Please design the end cap for a sealed underwater drive, 76 mm in diameter. It keeps out 3.0 MPa of sea water. On one of the two drives in each vehicle it also hangs the whole camera head, about 6 kg, from a shaft.

Datum: the housing's end face, Z outward. The housing's bore is 66 mm, widened to 67.5 for the first 8.5 mm. It has radial M4 clearance holes 5.5 mm inside, at 30°, 150° and 270°. The motor inside ends 21 mm from the face.

The 13 mm shaft comes in along the axis and ends at Z −5. It has an M5 thread across it at Z +6, which must line up at 90°. Torque reaches 9 N m before a clutch slips. Two 5 mm stop pins stand in the outer face on a 45 mm circle, at 160° and 200°, and take up to 400 N. The face of the other drive, from which the shaft comes, stands at Z +18, and its own two stop pins reach to Z +14 on the same circle. 40 a year.

Sealing and hanging are kept apart: the shaft's socket is blind, so it needs no seal. It is 13 mm in diameter and 22 mm deep, and 11 mm of metal remains behind it. Even if the whole cap were that thin, the sea would give only 1.24 × 3.0 × (33/11)² = 33 MPa.

The cap is turned from 6061-T6. Its 16 mm spigot stops short of the motor. The outer part is 67.4 mm and takes the M4 threads; the tip is 65.95 mm and carries an O-ring groove at Z −12.5, beyond the housing's screw holes.

A cross bolt, its head sunk to 19 mm from the axis, threads into the shaft and draws it against the socket's wall, which takes out the play. At 9 N m it shears with 1,385 N over 14 mm², about 98 MPa.

The 13 mm flange gives the stop pins 10 mm of reamed depth.

CAD program (CadQuery, mm):

```python
"""Drive cap. Closes the housing. On the drive that hangs from the 13 mm shaft, the shaft bottoms in the cap's socket, and a cross bolt draws it against the socket's wall."""

import math
import cadquery as cq

PITCH = {3: 0.5, 4: 0.7, 5: 0.8, 6: 1, 8: 1.25}
GLAND_DEPTH = 1.6
GLAND_WIDTH = 2.7
SPIGOT_PLAY = 0.05
MOUTH_STEP = 1.5
MOUTH_PLAY = 0.1
MOUTH_PAST = 3
HOUSING_D = 76
MOTOR_ROOM_D = 66
BOSS_PCD = 45
SHAFT_END_D = 13
STOP_D = 5
STOP_DEPTH = 10
CAP_STOP_ANGLES = (160, 200)
CAP_SPIGOT, CAP_FLANGE, CAP_HUB_D, CAP_HUB, CAP_SOCKET, CAP_PIN_Z, CAP_BOLT_SEAT, CAP_SCREW_IN, CAP_GLAND_IN = 16, 13, 30, 17, 22, 6, 19, 5.5, 12.5
CAP_ANGLES = (30, 150, 270)


def step_d(bore):
    """A spigot's diameter under its radial screws."""
    return bore + MOUTH_STEP - MOUTH_PLAY


def radial_hole(from_d, z, angle, d, depth):
    """A cutter that enters at a diameter and runs toward the z axis."""
    return (
        cq.Workplane("YZ", origin=(from_d / 2, 0, z))
        .circle(d / 2)
        .extrude(-depth)
        .rotate((0, 0, 0), (0, 0, 1), angle)
    )


floor = CAP_HUB - CAP_SOCKET
spigot_r = (MOTOR_ROOM_D - SPIGOT_PLAY) / 2
step_r = step_d(MOTOR_ROOM_D) / 2
step = -(CAP_SCREW_IN + MOUTH_PAST)
flange_r = HOUSING_D / 2
hub_r = CAP_HUB_D / 2
socket_r = SHAFT_END_D / 2

cap = (
    cq.Workplane("XZ")
    .polyline([
        (0, -CAP_SPIGOT),
        (spigot_r - 1, -CAP_SPIGOT), (spigot_r, -CAP_SPIGOT + 1),
        (spigot_r, step),
        (step_r - 0.3, step), (step_r, step + 0.3),
        (step_r, 0),
        (flange_r - 0.5, 0), (flange_r, 0.5),
        (flange_r, CAP_FLANGE - 1), (flange_r - 1, CAP_FLANGE),
        (hub_r, CAP_FLANGE),
        (hub_r, CAP_HUB - 0.5), (hub_r - 0.5, CAP_HUB),
        (socket_r + 0.5, CAP_HUB), (socket_r, CAP_HUB - 0.5),
        (socket_r, floor),
        (0, floor),
    ])
    .close()
    .revolve(360, (0, 0, 0), (0, 1, 0))
)

# An O-ring groove in the spigot
gland = (
    cq.Workplane("XY", origin=(0, 0, -CAP_GLAND_IN - GLAND_WIDTH / 2))
    .circle(MOTOR_ROOM_D / 2 + 1)
    .circle(MOTOR_ROOM_D / 2 - GLAND_DEPTH)
    .extrude(GLAND_WIDTH)
)
cap = cap.cut(gland)

# A blind tapped hole is drilled three pitches deeper than its thread.
for angle in CAP_ANGLES:
    cap = cap.cut(radial_hole(2 * step_r, -CAP_SCREW_IN, angle, 4, 9.5))
    cap = cap.cut(radial_hole(2 * step_r, -CAP_SCREW_IN, angle, round(4 - PITCH[4], 1), 9.5 + 3 * PITCH[4]))

# Cross bolt
cap = cap.cut(radial_hole(HOUSING_D, CAP_PIN_Z, 90, 9, HOUSING_D / 2 - CAP_BOLT_SEAT))
cap = cap.cut(radial_hole(2 * CAP_BOLT_SEAT, CAP_PIN_Z, 90, 5.1, CAP_BOLT_SEAT - 4))

# Stop holes
stops = (
    cq.Workplane("XY", origin=(0, 0, CAP_FLANGE))
    .pushPoints([
        (BOSS_PCD / 2 * math.cos(math.radians(a)), BOSS_PCD / 2 * math.sin(math.radians(a)))
        for a in CAP_STOP_ANGLES
    ])
    .circle(STOP_D / 2)
    .extrude(-STOP_DEPTH)
)
cap = cap.cut(stops)

result = cap
```
